- Backbone of a robot claw with two geared cranks; every fixed pivot sits on it.
- Datum: the wrist horn's face (x = 0) and the roll axis (y = 0), which lies in the middle of this part's thickness.
- Wrist: two brackets, above and below, clamped by M3 screws at (6.5, ±5).
- Servo below, shaft at (26.5, -13.5), on four 6 mm round M3 posts at (21.5 and 31.5, 1.25) and (21.5 and 31.5, -48.25). Its horn's 9 mm hub comes up through the frame.
- Second crank's M3 pivot at (26.5, 13.5). The gears need their 27 mm centres within 0.15 mm.
- Links' M3 pivots at (45, ±4.5).
- The fingers swing in the frame's own plane. Wide open, the driven one's rear edge comes back to x = 35.8, near y = -41.
- Each finger grips with up to 8 N nearly shut and 19 N wide open, with the servo at its 0.49 N m stall and the cranks 31 mm long.
- 1,000 a year.

Everything here is a position in one plane, so a flat plate does it: 3 mm aluminium, laser-cut, tumbled and left bright.

The gears decide the accuracy. The servo's own mounting holes are too loose to set 27 mm, so the plate has a 9.2 mm pilot for the horn's hub. That centres the servo to 0.1 mm before its screws are tightened. The three other pivots are drilled and reamed to 3.05 mm in a jig that locates on this same pilot, so the laser's error does not enter the centre distance.

An arm 17 mm wide reaches out to y = -53 to carry the servo's far posts. It covers their 16 mm spread with 0.5 mm at each side, and its front edge at x = 35 clears the open finger by 0.8 mm. An arm 2 mm wider would be struck. A slot in this arm and two round holes near the middle open up the plate.

CAD program (CadQuery, mm):

```python
"""Claw frame. z = 0 is its underside, towards the servo; the roll axis lies at z = 1.5."""

import cadquery as cq

M3_HOLE = 3.2
M3_FIT = 3.05  # reamed where an M3 screw is a pivot
SERVO_SHAFT = 10  # output axis from the middle of the case
EAR_PITCH = (49.5, 10)
HORN_HUB_D = 9
CORNER_R = 2.5
CLAW_T = 3
GEAR_X = 26.5
MODULE = 1.5
TEETH = 18
LINK_X, LINK_Y = 45, 4.5  # the links' pivots on the frame
FRAME_REAR, FRAME_NOSE, FRAME_NECK, FRAME_CHEEK = 0.5, 49.5, 9.25, 20  # its ends along x; half widths behind and at the gears
FRAME_ARM_W, FRAME_ARM_L, FRAME_SLOT_W, FRAME_SLOT = 17, 39.5, 7, (8, 31)
FRAME_PILOT = HORN_HUB_D + 0.2  # centres the horn's hub, and so sets the gears' distance
FRAME_EYE, FRAME_EYE_X, FRAME_PEEP, FRAME_PEEP_X = 7, 38.5, 3.5, 13
MOUNT_W = 17.5
MOUNT_HOLE_X = 6.5
MOUNT_HOLE_Y = 5
GEAR_Y = MODULE * TEETH / 2


def corners(pitch, x=0):
    return [(x + i * pitch[0] / 2, j * pitch[1] / 2) for i in (-1, 1) for j in (-1, 1)]


EAR_HOLES = corners(EAR_PITCH, -SERVO_SHAFT)
CLAW_POSTS = [(GEAR_X - y, x - GEAR_Y) for x, y in EAR_HOLES]
FRAME_PIVOTS = [(GEAR_X, GEAR_Y), (LINK_X, -LINK_Y), (LINK_X, LINK_Y)]

near, far = GEAR_X - FRAME_ARM_W / 2, GEAR_X + FRAME_ARM_W / 2
end, neck, cheek = -GEAR_Y - FRAME_ARM_L, MOUNT_W / 2, FRAME_CHEEK
outline = [(FRAME_REAR, -neck), (MOUNT_HOLE_X, -FRAME_NECK), (near, -cheek - 2), (near, end), (far, end), (far, -cheek), (FRAME_NOSE, -neck),
           (FRAME_NOSE, neck), (far - 3, cheek), (near + 2, cheek), (MOUNT_HOLE_X, FRAME_NECK), (FRAME_REAR, neck)]

# window over the servo
window = (
    cq.Workplane("XY")
    .box(FRAME_SLOT_W, FRAME_SLOT[1] - FRAME_SLOT[0], CLAW_T, centered=(True, True, False))
    .edges("|Z").fillet(1)
    .translate((GEAR_X, -GEAR_Y - sum(FRAME_SLOT) / 2, 0))
)

frame = (
    cq.Workplane("XY")
    .polyline(outline).close()
    .extrude(CLAW_T)
    .edges("|Z").fillet(CORNER_R)
    .cut(window)
    .faces(">Z").workplane(origin=(0, 0, 0))
    .pushPoints([(GEAR_X, -GEAR_Y)]).hole(FRAME_PILOT)
    .pushPoints(FRAME_PIVOTS).hole(M3_FIT)
    .pushPoints([(FRAME_EYE_X, 0)]).hole(FRAME_EYE)
    .pushPoints([(FRAME_PEEP_X, 0)]).hole(FRAME_PEEP)
    .pushPoints([*CLAW_POSTS, (MOUNT_HOLE_X, -MOUNT_HOLE_Y), (MOUNT_HOLE_X, MOUNT_HOLE_Y)]).hole(M3_HOLE)
)

result = frame
```
